A fixed inductor forms part of the series branch of an RF matching network. Origin: the M4 screw hole of its hot terminal; x right, y to the rear, z up, in mm.
- About 1.09 µH at 13.56 MHz, carrying up to 35.4 A (50 A peak).
- Hot terminal: lies against the left face of a vertical strap at x 0.
- Cold terminal: M4 hole at x -114.75, y 11. It is clamped between a standoff's end at z 12 and a strap at z 10.
- These two joints are its only supports.
- An earthed panel stands at y -57; keep at least 8 mm from it.
- Fans blow about 125 m³/h of room air, at up to 40 °C, across it. There is no water.
- 400 coils a year.

Heat and inductance decide this part. At 13.56 MHz the current runs within 66/√13,560,000 = 0.018 mm of the surface, so a solid bar would carry no more than a tube. I wind oxygen-free copper tube, 6 mm across with a 1 mm wall, and silver-plate it. I estimate that it reaches 115 °C in 40 °C air, still to be tested.

With 8.75 turns at 22 mm mean radius and 13 mm pitch, the inductance is 22² x 8.75²/(25.4 x (9 x 22 + 10 x 113.75)) = 1.09 µH. The pitch leaves 7 mm between turns for air. The coil is 50 mm across and stays 10 mm from the earthed panel.

The last three-quarter turn, wound left-handed, sends one lead down and the other to the rear, where the terminals are. Each lead ends in a lug pressed to 2 mm and pierced 4.5 mm, so no joint has to be brazed. Pressing closes the tube, so a 2 mm hole across each lead lets the plating bath drain.

The model, in CadQuery:

```python
"""Coil, drawn along its own axis.

The origin here is the brief's x -1, y -22, z 33; x points to the rear, y down and z to the left.
"""

import math

import cadquery as cq

CLEAR = {3: 3.4, 4: 4.5, 6: 6.6}
TUBE_D, TUBE_WALL, COIL_R, COIL_PITCH, COIL_TURNS = 6, 1, 22, 13, 8.75
LEAD = 33
LUG = 16
DRAIN_D, DRAIN_AT = 2, 13  # lets the plating bath out of the tube
UP = (0, 0, 1)
RIGHT = (1, 0, 0)
BACK = (0, 1, 0)

flat_w = 8.9
flat_x = flat_w / 2 - TUBE_WALL
round_l = LEAD - LUG / 2 - 1.2 * TUBE_D
corner = math.atan2(TUBE_WALL, flat_x)


def on_tube(angle):
    """Point on the outside of the round tube."""
    return (TUBE_D / 2 * math.cos(angle), TUBE_D / 2 * math.sin(angle))


# round tube, flattened into a lug at its far end; each arc runs into one side of the slot
neck = (
    cq.Workplane("XY", origin=(0, 0, round_l))
    .moveTo(TUBE_D / 2, 0)
    .threePointArc(on_tube(math.pi / 2), on_tube(math.pi - corner))
    .threePointArc(on_tube(math.pi), on_tube(math.pi + corner))
    .threePointArc(on_tube(-math.pi / 2), on_tube(-corner))
    .threePointArc(on_tube(-corner / 2), (TUBE_D / 2, 0))
    .close()
    .workplane(offset=1.2 * TUBE_D)
    .moveTo(flat_x, TUBE_WALL)
    .lineTo(-flat_x, TUBE_WALL)
    .threePointArc((-flat_w / 2, 0), (-flat_x, -TUBE_WALL))
    .lineTo(flat_x, -TUBE_WALL)
    .threePointArc((flat_w / 2, 0), (flat_x, TUBE_WALL))
    .close()
    .loft()
)
lug = (
    cq.Workplane("XY", origin=(0, 0, LEAD - LUG / 2))
    .slot2D(flat_w, 2 * TUBE_WALL)
    .extrude(LUG)
)
lead = (
    cq.Workplane("XY")
    .circle(TUBE_D / 2)
    .extrude(round_l)
    .union(neck)
    .union(lug)
    .cut(cq.Workplane("XY").circle(TUBE_D / 2 - TUBE_WALL).extrude(round_l))
    .cut(cq.Workplane("XZ").center(0, LEAD).circle(CLEAR[4] / 2).extrude(TUBE_WALL, both=True))
    .cut(cq.Workplane("XZ").center(0, DRAIN_AT).circle(DRAIN_D / 2).extrude(TUBE_D / 2, both=True))
)

length = COIL_PITCH * COIL_TURNS
helix = cq.Workplane(obj=cq.Wire.makeHelix(COIL_PITCH, length, COIL_R, lefthand=True))
coil = (
    cq.Workplane(cq.Plane((COIL_R, 0, 0), UP, BACK))
    .circle(TUBE_D / 2)
    .circle(TUBE_D / 2 - TUBE_WALL)
    .sweep(helix, isFrenet=True)
)
for end in (cq.Plane((COIL_R, 0, 0), RIGHT, BACK), cq.Plane((0, COIL_R, length), UP, RIGHT)):
    coil = coil.union(cq.Workplane(obj=lead.val().moved(cq.Location(end))))

result = coil
```
